Design the sliding catch that holds a modular breaker on its 35 mm rail. It must give way as the breaker is pushed on, spring back behind the rail's lower lip, and let a screwdriver pull it down.

Heights are below the rail's centre line, depths from the rail face. The lip is 1 mm thick and its edge lies at 17.4 to 17.7 mm. Nothing may reach more than 5.5 mm behind the face.

The case gives a pocket 11.4 mm wide, from 1.8 mm in front of the face to 3.8 behind it. It is open at the rear above 24 mm, where a notch 4.4 mm wide in the middle of the rear wall runs on down to 27.5 mm, and open at the bottom at 38 mm; the case's lower edge is at 40 mm. A ledge at 19.8 mm, in front of the face, stops upward travel. The spring is 3.2 mm across, centred 1.9 mm behind the face. It stands on a floor at 36.6 mm, pushes up at 26 mm, and gives 8 N at rest and 15 N after 2.5 mm.

Two per breaker: 1,000,000 a year.

Sliding dry in a plastic pocket under a spring calls for acetal, and the volume for injection moulding.

The catch is 11 mm wide, leaving 0.2 mm each side. Its tooth starts 1.3 mm behind the rail face, so the 1 mm lip has 0.3 mm of play, and reaches 1.9 mm up behind the lip's seat. A ramp on its back turns the push onto the rail into downward travel. Passing the lip takes 1.7 to 2 mm of the 2.5 available.

Under the tooth a shoulder takes the rail's edge, so lifting the breaker presses the catch down. Two legs straddle the spring in a 3.6 mm slot. They end 2.8 mm above the pocket's floor and stay clear of it at full travel.

In front, a 1.4 mm plate meets the ledge at its top and runs down to the case's lower edge. There a 4.8 x 2.3 mm eye takes the screwdriver. Two pockets core out the thick middle.

CAD program (build123d, mm):

```python
"""Rail latch. Its shoulder lies under the rail's edge and its legs stand on both sides of the spring; its tail has an eye for a screwdriver.
z runs up, with the rail's centre line at z = 56; y runs back from the rail face."""

from build123d import *

MID = 56
HEIGHT = 80
BOTTOM = MID - HEIGHT / 2
BACK = 5
DRAFT = 0.6
RAIL = 35.2
RAIL_SLOT = 1.3
RAIL_LIFT = 2.2  # room under the rail: lifted against the latches, the case tilts off its hook
LEDGE = MID - RAIL / 2 - RAIL_LIFT
LATCH_HALF = 5.5
LATCH_TRAVEL = 2.5
LATCH_SPRING = (1.9, 19.4)
LATCH_FRONT = 0.15


def shape(points):
    with BuildSketch(mode=Mode.PRIVATE) as sketch:
        with BuildLine():
            Polyline(points, close=True)
        make_face()
    return sketch.sketch


def box(u0, u1, v0, v1, r=0):
    with BuildSketch(mode=Mode.PRIVATE) as sketch:
        with Locations(((u0 + u1) / 2, (v0 + v1) / 2)):
            RectangleRounded(abs(u1 - u0), abs(v1 - v0), r) if r else Rectangle(abs(u1 - u0), abs(v1 - v0))
    return sketch.sketch


def pad(profiles, start, end, mode=Mode.ADD, taper=DRAFT, true_at=None, plane=Plane.YZ, less=()):
    """Extrudes profiles from start to end along the plane's normal, narrowing by the draft as it goes."""
    with BuildPart(mode=Mode.PRIVATE) as feature:
        with BuildSketch(plane.offset(start)):
            add(profiles)
            for hole in less:
                add(hole, mode=Mode.SUBTRACT)
        extrude(amount=end - start, dir=plane.z_dir)
    neutral = Plane(plane.offset(start if true_at is None else true_at).origin, z_dir=plane.z_dir * (end - start))
    solids = [solid.draft([face for face in solid.faces() if abs(face.normal_at().dot(plane.z_dir)) < 0.5], neutral, taper) if taper else solid
              for solid in feature.solids()]
    if mode != Mode.PRIVATE:
        add(solids, mode=mode)
    return Part(solids)


def cut(profiles, start, end, **options):
    pad(profiles, start, end, Mode.SUBTRACT, **options)


seat, foot, top, back = MID - RAIL / 2, LATCH_SPRING[1] + LATCH_TRAVEL + 0.3, LEDGE - 0.02, -0.15
profile = shape([(back, foot), (3.55, foot), (3.55, 36), (4.7, 36), (4.7, seat - 0.2), (1.8, seat + 1.9),
                 (RAIL_SLOT, seat + 1.9), (RAIL_SLOT, seat), (LATCH_FRONT, seat), (LATCH_FRONT, top), (back, top)])
with BuildPart() as latch:
    pad(profile, -LATCH_HALF, LATCH_HALF, taper=0)
    pad(box(3.5, 4.7, 32.1, 36.5), -1.9, 1.9, taper=0)
    pad(box(-LATCH_HALF, LATCH_HALF, foot, MID), -back, -BACK, Mode.INTERSECT, plane=Plane.XZ)
    cut(box(-1.8, 1.8, BOTTOM, 30), -BACK, -back, true_at=-LATCH_SPRING[0], plane=Plane.XZ)
    pad([box(-LATCH_HALF, LATCH_HALF, 15.8, 25, 1.8), box(-LATCH_HALF, LATCH_HALF, 20, top)], -back, 1.55, taper=0, plane=Plane.XZ, less=[box(-2.4, 2.4, 16.9, 19.2)])
    cut([box(side * 0.7, side * 4.1, 31.4, 34.8) for side in (1, -1)], 1.55, -2.2, plane=Plane.XZ)

result = latch.part
```
